A belt pinion sits on a long gearmotor shaft, and the shaft's free end needs a bearing. Design the piece that holds it.

Datum: shaft axis at the floor plate's upper face; x points along the belt, away from the driven pulley; z up. The motor stands on a bridge whose two feet rest at z = 0, from y = ±41 to ±51. The feet have M5 threads at (−4, ±46) and 4 mm dowel holes at (5, ±46), open below.

The 12 mm shaft ends at z = −8 in a 6001 bearing (12 × 28 × 8), which brings about 0.9 kN sideways.

Your piece hangs through a window in the 6 mm floor with corners at (±33, ±15) and (±13, ±52.5). It slides ±3 mm in x with the drive. An M6 screw along x, at z = −12, pulls it outward with up to 1.4 kN to tension the belt.

Six a year.

Two things matter: the bearing must line up with the gearhead, and the piece must slide inside a tight window. I mill it from 6061-T6, screw it to its bridge, and drill and ream the dowel holes through it into the bridge. They stay a pair, so the alignment survives dismantling.

The plan follows the window: eight-sided, 60 mm along x and 102 across, which leaves the 3 mm of slide at each end. Its narrow ends lie under the bridge's feet.

The bearing seat opens upward and is 8 mm deep, with a 22 mm relief 1 mm deeper, so only the outer ring rests on the shoulder.

The height of 18 mm comes from the tension screw. Its axis lies 12 mm down, and 3 mm remains under its M6 thread. That thread is 14 mm deep from the outer end.

The model, in CadQuery:

```python
"""Pinion support."""

import cadquery as cq

LEAD_IN = 0.5
TIGHT = 0.01
PITCH = {3: 0.5, 4: 0.7, 5: 0.8, 6: 1, 8: 1.25, 10: 1.5, 12: 1.75}
CLEAR = {3: 3.4, 4: 4.5, 5: 5.5, 6: 6.6, 10: 10.5, 12: 12.5}
FLOOR_Z = 386
BRIDGE = (68, 102, 50)
BRIDGE_SCREWS = (56, 92)
PINION_BEARING, SUPPORT, SUPPORT_ENDS, SUPPORT_SCREW_X, SUPPORT_DOWEL_X = (12, 28, 8), (60, 18), (20, 24), -4, 5
TENSION_Z = 374
HIP_DOWEL = (4, 20)
BOTH = (-1, 1)


def tap(place, d, depth, pitch=None):
    """A blind thread, with its core hole two pitches deeper."""
    pitch = pitch or PITCH[d]
    core = place.circle((d - pitch) / 2).extrude(-(depth + 2 * pitch))
    return place.circle(d / 2).extrude(-depth).union(core)


def support_holes(x):
    return [(x, s * BRIDGE_SCREWS[1] / 2) for s in BOTH]


def support_outline():
    """The plan of a pinion's support."""
    x, y, (end, side) = SUPPORT[0] / 2, BRIDGE[1] / 2, (v / 2 for v in SUPPORT_ENDS)
    return [(x, -side), (x, side), (end, y), (-end, y), (-x, side), (-x, -side), (-end, -y), (end, -y)]


length, height = SUPPORT
part = cq.Workplane("XY").polyline(support_outline()).close().extrude(-height).edges("|Z").fillet(3)

# A reamed or bored hole with its lead-in.
part = (
    part.faces(">Z").workplane(origin=(0, 0, 0))
    .cboreHole(PINION_BEARING[1] - 6, PINION_BEARING[1] - TIGHT, PINION_BEARING[2], depth=PINION_BEARING[2] + 1)
    .faces(">Z").edges(cq.selectors.RadiusNthSelector(-1)).chamfer(LEAD_IN)
)

part = (
    part.faces(">Z").workplane(origin=(0, 0, 0))
    .pushPoints(support_holes(SUPPORT_SCREW_X)).hole(CLEAR[5])
    .faces(">Z").workplane(origin=(0, 0, 0))
    .pushPoints(support_holes(SUPPORT_DOWEL_X)).hole(HIP_DOWEL[0])
)
part = part.cut(tap(cq.Workplane("YZ", origin=(length / 2, 0, TENSION_Z - FLOOR_Z)), 6, 14))

result = part
```
